This piece closes the end of an oil pump's relief valve, stops the poppet and holds the screw that sets the spring. Taking the outer face of its 20 x 24 x 1.5 mm copper sealing ring as datum, the valve body has an M20 x 1.5 thread to 22.5 mm inward, and the poppet's end, a ring from 12.5 to 15.9 mm across, rests 21.5 mm inward and may move out by 2.5 mm. An M8 x 40 screw with a 6.8 mm locknut under its head pushes a 12.6 mm spring seat with up to 143 N, and its tip must travel from 0.2 mm inside the datum to 10 mm outside it and no further; a cap with an M18 x 1.5 thread 20 mm deep covers the screw on an 18 x 22 x 1.5 mm ring, and 5,000 bonnets are needed a year.

Both stops for the setting come from lengths alone. The outer end stands 33 mm from the datum, so the screw's head meets the locknut with its tip 40 − 33 − 6.8 = 0.2 mm inside. The 13 mm bore ends 10 mm outside the datum, and there the spring seat lands on its floor.

The inner stem is 19 mm long, and its end face stops the poppet after 2.5 mm. The M8 thread is 12 mm long, one and a half diameters, with a 9 mm clearance hole behind it.

Free-cutting steel hexagon, 24 mm across flats, gives the spanner its grip, and the rest is turned from the same bar. Both outer threads end in 3 mm reliefs so that they can be cut cleanly. The inner relief still leaves 2.35 mm of wall round the bore. A 1 mm collar beside the hexagon centres the cap's ring.

CAD program (build123d, mm):

```python
"""Bonnet."""

import math
from build123d import *

UP = (Align.CENTER, Align.CENTER, Align.MIN)
DOWN = (Align.CENTER, Align.CENTER, Align.MAX)
EDGE = 0.5
BREAK = 0.25
M8 = 8
M8_CLEAR = 9
HEX = 24
BONNET_HEX = 16
STUD_IN = 20
STUD_OUT = 18
NECK_W = 3
NECK_H = 1.15
COLLAR = 1  # centres the cap's sealing ring
THREAD_IN, THREAD_OUT = 16, 13
STUD_IN_L, STUD_OUT_L = NECK_W + THREAD_IN, COLLAR + NECK_W + THREAD_OUT
BONNET_BORE = 13
BONNET_DEPTH = 29
BONNET_THREAD = 12
BONNET_L = STUD_IN_L + BONNET_HEX + STUD_OUT_L


def turned(points, rounds=()):
    """A half section of (radius, z) revolved about z; rounds are (corner's number, radius)."""
    with BuildPart() as solid:
        with BuildSketch(Plane.XZ) as section:
            Polygon(*points, align=None)
            for corner, radius in rounds:
                fillet(section.vertices().sort_by_distance(points[corner])[0], radius)
        revolve(axis=Axis.Z)
    return solid.part


def lead_in(d, flare, depth):
    Cone(d / 2, d / 2 + flare, depth, align=DOWN, mode=Mode.SUBTRACT)


def bore(d, depth, edge=0):
    Cylinder(d / 2, depth, align=DOWN, mode=Mode.SUBTRACT)
    if edge:
        lead_in(d, edge, edge)


def from_below(places, z=0):
    return Locations(*[Pos(x, y, z) * Rot(180, 0, 0) for x, y in places])


def hexagon(flats, height):
    """With its corners turned off at 30 degrees."""
    face, out = (flats - EDGE) / 2, flats / 4
    drop = out * math.tan(math.radians(30))
    with BuildPart() as nut:
        with BuildSketch():
            RegularPolygon(flats / 2, 6, major_radius=False)
        extrude(amount=height)
        add(turned([(0, 0), (face, 0), (face + out, drop), (face + out, height - drop), (face, height), (0, height)]), mode=Mode.INTERSECT)
    return nut.part


def stud(d, length, thread):
    """A threaded end with its relief."""
    with BuildPart() as end:
        Cylinder(d / 2, length, align=UP)
        chamfer(end.edges().sort_by(Axis.Z)[-1], NECK_H)
        with Locations((0, 0, length - thread - NECK_W)):
            add(make_ring(d - 2 * NECK_H, d, NECK_W), mode=Mode.SUBTRACT)
    return end.part


def make_ring(inside, outside, height):
    return turned([(inside / 2, 0), (outside / 2, 0), (outside / 2, height), (inside / 2, height)])


with BuildPart() as bonnet:
    add(hexagon(HEX, BONNET_HEX))
    add(stud(STUD_IN, STUD_IN_L, THREAD_IN), rotation=(180, 0, 0))
    with Locations((0, 0, BONNET_HEX)):
        add(stud(STUD_OUT, STUD_OUT_L, THREAD_OUT))
    with from_below([(0, 0)], -STUD_IN_L):
        bore(BONNET_BORE, BONNET_DEPTH, EDGE)
        bore(M8_CLEAR, BONNET_L - BONNET_THREAD)
    with Locations((0, 0, BONNET_HEX + STUD_OUT_L)):
        bore(M8, BONNET_L, BREAK)

result = bonnet.part
```
